Inside a hollow robot joint, this shaft carries everything that spins at motor speed: 3,000 rpm and up to 0.95 N m. Measured backwards from the front face of the front bearing, it holds a wave generator from 5.5 mm ahead to 0.5 mm ahead (16 mm bore with a flat), bearings 6803 at 0 to 5 and 29 to 34 mm, a bonded magnet rotor of 19.5 mm bore at 8 to 26 mm, a brake disc at 35 to 44 mm and a magnetic encoder ring at 44.5 to 48.5 mm, both with 16 mm flatted bores. A 12 mm tube passes through it at a different speed, and 80 shafts are needed a year.

Everything on the shaft is round and slides on from one end or the other, so the diameter steps down both ways from the middle: 22, 19.5, 17 and 16 mm. That makes it a turned part. Stainless 303 cuts cleanly and is nearly non-magnetic, which suits a magnetic encoder.

The 22 mm collar, 2 mm wide, stops the rotor. The steps at 19.5 mm stop the two bearings, whose seats are 0.01 mm over size for a light press. The bore is 13 mm, which leaves 0.5 mm round the tube.

Flats at both ends, 7.4 mm from the axis, drive the wave generator, brake disc and encoder ring without keys. They leave the thinnest wall, 0.9 mm. There the peak torque gives 950 / (2 × 154 × 0.9) = 3.4 MPa, so the thin wall is safe in use, though the ends need care in clamping.

CAD program (build123d, mm):

```python
"""Medium rotor shaft. z is its axis and points forward, to the wave generator; the front face of the front bearing lies at z = -5."""

from collections import namedtuple
from build123d import *

FIT = 0.04
LEAD = 0.5
BEARING_PRESS = 0.01
Size = namedtuple("Size", "name d band spigot radial radial_at gear circle bolt sink cup out_circle out_bolt stator stack rotor")
MEDIUM = Size("Medium", 86, 43, 76, 5, 11, 79, 72, 3, 10, 46, 34, 4, 60, 22, 33)  # J3 and J4
HOUSING_BACK = 6
BEARING_BORE = 17
BEARING_W = 5
SHAFT_BORE, SHAFT_END, SHAFT_FLAT, ROTOR_SEAT, ROTOR_COLLAR, WAVE_W = 13, 16, 7.4, 19.5, 22, 5
BRAKE_T = 9
SPACER_T = 5.5
THERMAL_PAD_T = 0.25
RING_GAP = 1.3
BOARD_T = 1.6


def half_section(*profile):
    """The face that is revolved about z, from its corners (diameter, z)."""
    return Face(Wire.make_polygon([(d / 2, 0, z) for d, z in profile]))


def slab(x0, x1, y0, y1, z0, z1):
    return Solid.make_box(x1 - x0, y1 - y0, z1 - z0, Plane((x0, y0, z0)))


Stack = namedtuple("Stack", "front_bearing motor_front motor_back wall back brake_back board output_ring")


def stack_of(size):
    """The levels of a cartridge, from the reducer's back to the output's encoder."""
    motor_front = -size.sink - 1
    wall = motor_front - size.stack - 1
    back = wall - HOUSING_BACK
    board = back - BRAKE_T - SPACER_T - THERMAL_PAD_T
    return Stack(-size.sink, motor_front, wall + 1, wall, back, back - BRAKE_T, board, board - BOARD_T - RING_GAP)


def shaft_ends(size):
    at = stack_of(size)
    return at.front_bearing + BEARING_W + WAVE_W + 0.5, at.board + RING_GAP


def shaft_profile(size):
    """The rotor shaft's outside, from the wave generator's seat to the encoder's."""
    at, (nose, tail), end, seat = stack_of(size), shaft_ends(size), SHAFT_END - FIT, BEARING_BORE + BEARING_PRESS
    front, rear, collar = at.front_bearing + BEARING_W + 0.5, at.wall - BEARING_W, at.motor_back + 2
    return [(end - 0.6, nose), (end, nose - 0.3), (end, front), (seat, front - LEAD), (seat, at.front_bearing),
            (ROTOR_SEAT - FIT, at.front_bearing), (ROTOR_SEAT - FIT, collar), (ROTOR_COLLAR, collar), (ROTOR_COLLAR, at.motor_back), (ROTOR_SEAT, at.motor_back),
            (ROTOR_SEAT, at.wall), (seat, at.wall), (seat, rear - 1 + LEAD), (end, rear - 1), (end, tail + 0.3), (end - 0.6, tail)]


def shaft_flats(size):
    at, (nose, tail) = stack_of(size), shaft_ends(size)
    return (nose - WAVE_W, nose), (tail, at.back)


size = MEDIUM

nose, tail = shaft_ends(size)
with BuildPart() as part:
    revolve(half_section((SHAFT_BORE, nose), *shaft_profile(size), (SHAFT_BORE, tail)))
    for z0, z1 in shaft_flats(size):
        add(slab(SHAFT_FLAT, SHAFT_END, -SHAFT_END, SHAFT_END, z0, z1), mode=Mode.SUBTRACT)

result = part.part
```
